An air-data probe sticks out of the flank of a drone's fuselage, and the thin plastic wall can't hold it alone. Design the support inside the wall.
1. Datum: the probe's axis where it meets the outer surface. The stem is 8 mm in diameter and stands square to the aircraft's centre plane.
2. The wall is ASA, 1.3 mm thick, with an 8.1 mm hole. It is gently curved and runs about 6° to the centre plane, wider towards the tail.
3. The stem ends 12 mm inside the datum. Two hose nipples stand on its end face and must stay free.
4. A pressure sensor sits on the same wall, from 38 mm aft of the axis.
5. Load: a hand's knock of 10 N on the probe's elbow, 35 mm outside.
6. Outdoor use, with damp air inside.
7. 100 a year.

A knock of 10 N at 35 mm is 0.35 N m, which a 1.3 mm wall would take on the edge of one hole. The boss gives the stem a longer bore and spreads the moment over more wall.

I sinter it in PA12, because its outer face must match a curved wall that lies 6° off square to the bore. A 40 mm disc is bonded to the wall. It is about 4.6 mm thick at the centre, thinner towards the nose and thicker towards the tail, so the bore stays square to the centre plane. Its edge stays 18 mm clear of the sensor.

A 16 mm hub lengthens the bore to about 9.6 mm and stops 11 mm inside the datum, 1 mm short of the stem's end, so the nipples stay free. The bore is 8.3 mm, which leaves room for adhesive round the stem.

CAD program (CadQuery, mm):

```python
"""Probe boss, on the right flank. x runs aft from the nose, y to the right from the centre plane, z up from the ground; the brief's datum is at PROBE_X, PROBE_Y, PROBE_Z."""

import math
import cadquery as cq

BOND = 0.12  # glue line
SOCKET_PLAY = 0.3  # of a tube that is bonded into sintered nylon
POD_WALL = 1.3
DRAFT = 0.045  # the belly's and the crown's slope from the centre seam
POD = [
    (0, 3, 317, 320, 323, 0, 0),
    (30, 22, 286, 323, 340, 0, 0),
    (85, 48, 249, 331, 361, 0.3, 0),
    (150, 71, 240, 343, 383, 0.8, 0),
    (260, 96, 240, 362, 411, 1, 0),
    (420, 113, 240, 384, 437, 1, 0),
    (560, 118, 240, 396, 452, 1, 0),
    (720, 118, 240, 400, 458, 1, 0),
    (880, 115, 240, 392, 455, 1, 0),
    (1030, 105, 240, 379, 441, 1, 0.2),
    (1200, 79, 264, 365, 415, 1, 0.6),
    (1358, 46, 305, 362, 391, 1, 1),
]
PROBE_X = 330
PROBE_Z = 325


def mix(a, b, share):
    return a + (b - a) * share


def solve(rising, low=0.0, high=1.0):
    for _ in range(40):
        middle = (low + high) / 2
        low, high = (low, middle) if rising(middle) > 0 else (middle, high)
    return low


def bezier(points, t):
    while len(points) > 1:
        points = [[mix(u, v, t) for u, v in zip(a, b)] for a, b in zip(points, points[1:])]
    return points[0]


def faired(rows, x):
    """The row at x, on curves that pass through the given rows and never overshoot them."""
    rates = [[(v - u) / (b[0] - a[0]) for u, v in zip(a, b)] for a, b in zip(rows, rows[1:])]
    slopes = [rates[0], *([2 * p * q / (p + q) if p * q > 0 else 0 for p, q in zip(a, b)] for a, b in zip(rates, rates[1:])), rates[-1]]
    if x >= rows[-1][0]:
        return [a + (x - rows[-1][0]) * s for a, s in zip(rows[-1], slopes[-1])]
    k = max(sum(r[0] <= x for r in rows) - 1, 0)
    h = rows[k + 1][0] - rows[k][0]
    t = (x - rows[k][0]) / h
    return [bezier([[a], [a + h * p / 3], [b - h * q / 3], [b]], t)[0] for a, b, p, q in zip(rows[k], rows[k + 1], slopes[k], slopes[k + 1])]


def pod_curves(x, wall=0.0):
    """The right half of the pod's section as (y, z), wall inside its surface: keel, side and roof."""
    row, ahead = faired(POD, x), faired(POD, x + 1)
    _, w, keel, shoulder, crown, chine, roof = row
    side, floor, top = (wall * math.hypot(1, ahead[i] - row[i]) for i in (1, 2, 4))
    flat, knee, eave = mix(0.15, 0.6, chine) * w, mix(0.55, 0.97, chine) * w, mix(0.55, 0.85, roof)
    lower = [
        (flat - 0.15 * side, keel + floor + DRAFT * flat),
        (knee - mix(0.5, 1, chine) * side, keel + floor + DRAFT * knee),
        (mix(0.92, 0.97, chine) * w - side, mix(keel, shoulder, mix(0.5, 0.12, chine)) + mix(0.5, 0.2, chine) * floor),
        (w - side, shoulder),
    ]
    upper = [
        (w - side, shoulder),
        (0.94 * w - side, mix(shoulder, crown, eave) - eave * top),
        (eave * (w - side), crown - top - DRAFT * eave * w),
        (0, crown - top),
    ]
    return (0, keel + floor), lower, upper


def pod_section(x, wall=0.0):
    """The whole section."""
    keel, lower, upper = pod_curves(x, wall)
    return (
        cq.Workplane("YZ", origin=(x, 0, 0))
        .moveTo(*keel)
        .lineTo(*lower[0])
        .bezier(lower)
        .bezier(upper)
        .bezier([(-y, z) for y, z in upper[::-1]])
        .bezier([(-y, z) for y, z in lower[::-1]])
        .close()
        .val()
    )


def stations(start, end):
    count = max(round((end - start) / 18), 8)
    return [mix(start, end, math.sin(math.pi / 2 * k / count) ** 2) for k in range(count + 1)]


def pod_body(wall, start, end):
    return cq.Workplane(obj=cq.Solid.makeLoft([pod_section(x, wall) for x in stations(start, end)]))


def side_place(x, z):
    """A place on the pod's right side."""
    lower = pod_curves(x)[1]
    t = solve(lambda t: bezier(lower, t)[1] - z)
    return (x, *bezier(lower, t))


PROBE_Y = side_place(PROBE_X, PROBE_Z)[1]

seat = cq.Workplane("XZ", origin=(PROBE_X, PROBE_Y, PROBE_Z))
boss = (
    seat.workplane(offset=6)
    .circle(20)
    .extrude(-10)
    .union(seat.circle(16 / 2).extrude(11))
    .intersect(pod_body(POD_WALL + BOND, PROBE_X - 40, PROBE_X + 40))
    .cut(seat.workplane(offset=-5).circle((8 + SOCKET_PLAY) / 2).extrude(17))
)

result = boss
```
